- Joins the top of an arm's elbow bearing housing to the elbow's two side plates, and carries a brake disc.
- Datum: elbow axis, x away from the column; heights from the disc's underside.
- Housing: steel tube, 130 mm outside, its top flush with the disc's underside.
- Side plates: inner faces at y = ±89, ending at x = -12, their tops 4 mm below the disc's underside.
- Disc: 300 mm across, lies flat on top, held by four M8 screws on a 156 mm circle at 45°.
- A second stiffener holds the housing 217 mm lower.
- Loads: 5.6 kNm tipping the housing, in any direction; 115 Nm of braking; 10 kN from a stop on the disc, 83 mm out.
- 60 a year.

With the stiffener 217 mm below, the tipping moment becomes 5.6 / 0.217 = 26 kN in the plane of this plate. A flat plate is stiff that way. Ten millimetres of S355, joined along 65 mm at each side plate, carries it at 20 MPa in shear.

The disc must lie flat, so all welds go underneath and the top face stays clean. A 130.4 mm hole slips over the housing.

The plate fills the 178 mm between the side plates and ends in a broad curve of 85 mm radius round the housing. That leaves about 24 mm of metal beside the tube, enough for the disc's M8 threads with over 8 mm round each. The outline is cut by laser and the four holes are tapped through.

The model, in build123d:

```python
"""Elbow web. z = 0 is its underside; the disc lies on its top, z = 10."""

from collections import namedtuple
from math import cos, radians, sin
from build123d import *

NZ = (0, 0, -1)
UP, DOWN = (Align.CENTER, Align.CENTER, Align.MIN), (Align.CENTER, Align.CENTER, Align.MAX)
ELBOW_GAP = 178
ELBOW_D = 130
WEB_T = 10
ELBOW_DISC_PCD = 156
PITCH = {4: 0.7, 5: 0.8, 6: 1, 8: 1.25, 10: 1.5, 12: 1.75, 14: 2, 16: 2, 20: 1.5, 24: 2, 30: 2}


def polar(r, angle):
    return r * cos(radians(angle)), r * sin(radians(angle))


def circle_of(count, pcd, start=0, about=(0, 0)):
    return [(about[0] + x, about[1] + y) for x, y in (polar(pcd / 2, start + 360 * k / count) for k in range(count))]


Bore = namedtuple("Bore", "kind at along d depth blind pitch sink", defaults=(False, 0, 0))


def drilled(points, z, d, depth, along=NZ, blind=False, sink=0):
    """Holes at points (x, y) on height z, or at points (x, y, z) if z is None."""
    return [Bore("drilled", p if z is None else (*p, z), along, d, depth, blind, 0, sink) for p in points]


def tapped(points, z, size, depth, along=NZ, blind=False):
    d, pitch = size if isinstance(size, tuple) else (size, PITCH[size])
    return [h._replace(kind="tapped", pitch=pitch) for h in drilled(points, z, d, depth, along, blind)]


def core_of(hole):
    """Diameter and depth of the drill under a hole."""
    return (round(hole.d - hole.pitch + 1e-6, 1) if hole.pitch else hole.d), hole.depth + 3 * hole.pitch * hole.blind


def drill(holes):
    for hole in holes:
        core, depth = core_of(hole)
        with Locations(Plane(hole.at, z_dir=hole.along)):
            Cylinder(hole.d / 2, hole.depth, align=UP, mode=Mode.SUBTRACT)
            if hole.sink:
                Cone(hole.sink / 2, 0, hole.sink / 2, align=UP, mode=Mode.SUBTRACT)
            if hole.kind == "bored":
                with Locations((0, 0, hole.depth)):
                    Cone(0, hole.sink / 2, hole.sink / 2, align=DOWN, mode=Mode.SUBTRACT)
            if hole.blind:
                Cylinder(core / 2, depth, align=UP, mode=Mode.SUBTRACT)
                with Locations((0, 0, depth)):
                    Cone(core / 2, 0, 0.3 * core, align=UP, mode=Mode.SUBTRACT)


def outline(*corners, plane=Plane.XY):
    """A sketch through corners (x, y) or (x, y, radius)."""
    if sum(a[0] * b[1] - a[1] * b[0] for a, b in zip(corners, corners[1:] + corners[:1])) < 0:
        corners = corners[::-1]
    with BuildSketch(plane) as sketch:
        Polygon(*[c[:2] for c in corners], align=None)
        for corner in corners:
            if len(corner) > 2:
                fillet(sketch.vertices().sort_by_distance((*corner[:2], 0))[0], corner[2])
    return sketch.sketch


def symmetric(*corners):
    """An outline from its corners on the +y side."""
    return outline(*corners, *[(c[0], -c[1], *c[2:]) for c in corners[::-1] if c[1]])


def pierce(points, d, t):
    """Laser-cut round holes."""
    with Locations(*points):
        Cylinder(d / 2, t, align=UP, mode=Mode.SUBTRACT)


ELBOW_DISC_SCREWS = circle_of(4, ELBOW_DISC_PCD, 45)
ELBOW_WEB_HOLES = tapped(ELBOW_DISC_SCREWS, WEB_T, 8, WEB_T)

with BuildPart() as part:
    extrude(symmetric((-77, ELBOW_GAP / 2), (ELBOW_GAP / 2, ELBOW_GAP / 2, 85)), WEB_T)
    pierce([(0, 0)], ELBOW_D + 0.4, WEB_T)
    drill(ELBOW_WEB_HOLES)

result = part.part
```
